Here is the free-edge upright of a framed cabinet door. One piece must fit both hands: the left door is the right one turned upside down. 20,000 a year, two per cabinet.

Datum: mid-length, free edge, front face. The door is 379 high and 18 thick.

- Rails, 46 high, join the inner edge at both ends with tenons 5.9 thick and 9.5 long, at mid-thickness.
- A loose panel, 5.5 mm thick at its edge, reaches 8 mm in and needs 1.5 mm to swell.
- A ring pull sits at mid-height on a 35 mm square plate. Its 7 mm stem goes 10.8 mm into the door and is tapped M4 for a bolt from the back.
- A steel strike goes on the rear face, 170 mm above the middle, with 3 x 12 screws 7.5 and 28.5 mm from the free edge, 10.5 mm of each in the door.

The pull sees 25 N. A 20 kg child may hang on this edge, which puts 98 N on each rail joint and, as the rails span 238 mm between the uprights, about 11.7 N·m of bending.

The pull's plate needs 35 mm, and a 46 mm pine strip gives it 5.5 mm on each side. The hole for the pull is stepped: 7.5 mm wide and 12 mm deep from the front, then 4.5 mm through. The stem ends 1.2 mm short of the step, so tightening the bolt clamps the plate on the wood and doesn't bottom the stem.

A 6 x 10 mm groove runs along the full inner edge. It takes the rails' tenons and leaves the panel 2 mm to swell. The inner strike screw is centred 7.5 mm from the groove, the same as the outer one from the free edge.

Since the door is turned over for the other hand, the strike's pilots are bored at both ends; one pair stays unused at the back. The strip is moulded, sawn and grooved, then bored in a jig. The child's 98 N goes into the glued tenons, and so does the bending: 98 N x 119 mm, half a rail's span, is 11.7 N·m at each joint, as the loose panel can't be counted on to brace the frame. The bending is the harder load on tenons only 9.5 mm long, and that joint needs a test with both, on a whole door hung by its hinges and loaded with 196 N at the free edge.

The part in FreeCAD (millimetres):

```python
"""Pull stile.

The origin is the centre of the strip, not the brief's datum: x runs along its length,
the front face lies at y = -9 and the free edge at z = -23.
"""

import FreeCAD as App
import Part
from FreeCAD import Vector

STRIP_W, STRIP_T, EASE = 46, 18, 1.5  # the moulded strip of posts, rails and door frames
BOARD = 16
SHELF_Z, FLOOR_Z = 528, 97  # upper faces
GAP = 3
DOOR_H = SHELF_Z - STRIP_W - FLOOR_Z - 2 * GAP
DOOR_Z = FLOOR_Z + GAP + DOOR_H / 2
GROOVE_W, GROOVE_D = 6, 10
STEM_L = 12
STEM_HOLE_D = 7.5
BOLT_D = 4
MAGNETIC_CATCH_H = 13  # housing height
MAGNETIC_CATCH_ST = 1.2  # strike plate thickness
MAGNETIC_CATCH_SX = 21  # strike plate's screw holes, apart
CATCH_X = (GAP + STRIP_W - GROOVE_D) / 2  # midway between the stile's edge and its groove
CATCH_Z = SHELF_Z - BOARD - STRIP_W
STRIKE_SCREW = (3, 12)
PILOT, PILOT_ROOM = {3: 2}, 0.5

# the strike pilots, in the stile's own coordinates
PILOT_X = CATCH_Z - MAGNETIC_CATCH_H / 2 - DOOR_Z
PILOT_Z = CATCH_X - (GAP + STRIP_W) / 2
PILOT_DEPTH = STRIKE_SCREW[1] - MAGNETIC_CATCH_ST + PILOT_ROOM

# the grooved strip
stile = Part.makeBox(DOOR_H, STRIP_T, STRIP_W, Vector(-DOOR_H / 2, -STRIP_T / 2, -STRIP_W / 2))
long_edges = [e for e in stile.Edges if abs(e.tangentAt(e.FirstParameter).x) > 0.9]
stile = stile.makeFillet(EASE, long_edges)
groove = Part.makeBox(
    DOOR_H, GROOVE_W, 2 * GROOVE_D,
    Vector(-DOOR_H / 2, -GROOVE_W / 2, STRIP_W / 2 - GROOVE_D),
)
stile = stile.cut(groove)

# The pull's stepped hole, and strike pilots at both ends so that the door fits either hand.
stem_hole = Part.makeCylinder(
    STEM_HOLE_D / 2, STEM_L, Vector(0, -STRIP_T / 2, 0), Vector(0, 1, 0)
).fuse(
    Part.makeCone(  # the drill's point
        STEM_HOLE_D / 2, 0, 0.3 * STEM_HOLE_D,
        Vector(0, STEM_L - STRIP_T / 2, 0), Vector(0, 1, 0),
    )
)
bolt_hole = Part.makeCylinder(
    (BOLT_D + 0.5) / 2, 2 * STRIP_T, Vector(0, -STRIP_T, 0), Vector(0, 1, 0)
)
pilots = [
    Part.makeCylinder(
        PILOT[STRIKE_SCREW[0]] / 2, PILOT_DEPTH,
        Vector(x, STRIP_T / 2, PILOT_Z + dz), Vector(0, -1, 0),
    )
    for x in (-PILOT_X, PILOT_X)
    for dz in (-MAGNETIC_CATCH_SX / 2, MAGNETIC_CATCH_SX / 2)
]

result = stile.cut(stem_hole).cut(bolt_hole).cut(pilots)
Part.show(result)
```
